One flank of a fogging robot's body is closed by a removable panel through which the blower breathes. Sizes in mm, heights from the floor, distances ahead or behind from the upright axis.

The panel lies on the frame and over the edge of the covers around it. That edge is an oval about heights 560 and 872, of radius 162 outside and 159 inside. The frame behind has M5 threads at heights 1,018 and 440 on the centre, and at 922 and 516, 138 ahead and behind. The blower's inlet, 76 wide, is 30 ahead at height 618; the foam ring round it, 88 inside, reaches 54 from that centre and presses on the filter behind the panel.

The blower moves up to 50 m³ an hour. Fingers must stay out, and a fingertip pressing with 60 N must not leave a dent. The outside is wiped with disinfectant. 200 a year.

A flat oval with holes is plain laser work, and at 200 a year it needs no tool. I choose 5052-H32 aluminium, painted, 3.04 mm thick.

Air enters through eleven level slots, 135 × 4 mm, at 11 mm pitch. Four millimetres keeps fingers out. Inside the foam ring they open about 2,200 mm², so 50 m³ an hour passes at some 6 m/s. The field is centred 15 mm ahead of the axis and covers the blower's inlet.

The bars between the slots set the thickness. Each is 7 mm wide and 131 mm long, held at both ends. A 60 N fingertip in the middle gives 60 × 131 / 8 = 980 N mm on a section of 10.8 mm³. That is 91 MPa, about half the yield.

Six 5.5 mm holes take the M5 screws, so the panel comes off with one key.

The model, in build123d:

```python
"""Vent panel."""

from build123d import *

SHEET = 3.04
CLEAR = {3: 3.4, 4: 4.5, 5: 5.5, 6: 6.6, 8: 9}  # clearance holes, ISO 273
DOWN = (Align.CENTER, Align.CENTER, Align.MAX)
BODY_LOW = 560
BODY_HIGH = 872
PANEL_R = 162
PANEL_T = SHEET  # a fingertip's 60 N on one bar of the vent gives half its yield
PANEL_SCREWS = [(0, 1018), (138, 922), (-138, 922), (138, 516), (-138, 516), (0, 440)]
VENT_Y, VENT_Z, VENT_SLOT, VENT_PITCH, VENT_COUNT = -15, 618, (135, 4), 11, 11
HEAD_TOP = 1350


def holes(d, places, plane=Plane.XY, depth=None):
    """Drills the part that is being built: through all, or to a depth under the plane."""
    with Locations(*[plane.location * Pos(*place) for place in places]):
        if depth:
            Cylinder(d / 2, depth, align=DOWN, mode=Mode.SUBTRACT)
        else:
            Hole(d / 2, depth=HEAD_TOP)


def side_oval(radius):
    """The body's outline from the side, at that radius."""
    with BuildSketch(Plane.YZ) as sketch:
        with Locations((0, (BODY_LOW + BODY_HIGH) / 2)):
            SlotCenterToCenter(BODY_HIGH - BODY_LOW, 2 * radius, rotation=90)
    return sketch.sketch


with BuildPart() as part:
    extrude(side_oval(PANEL_R), PANEL_T)
    holes(CLEAR[5], PANEL_SCREWS, Plane.YZ)
    with BuildSketch(Plane.YZ):
        with Locations((VENT_Y, VENT_Z)):
            with GridLocations(0, VENT_PITCH, 1, VENT_COUNT):
                SlotOverall(*VENT_SLOT)
    extrude(amount=PANEL_T, mode=Mode.SUBTRACT)

result = part.part
```
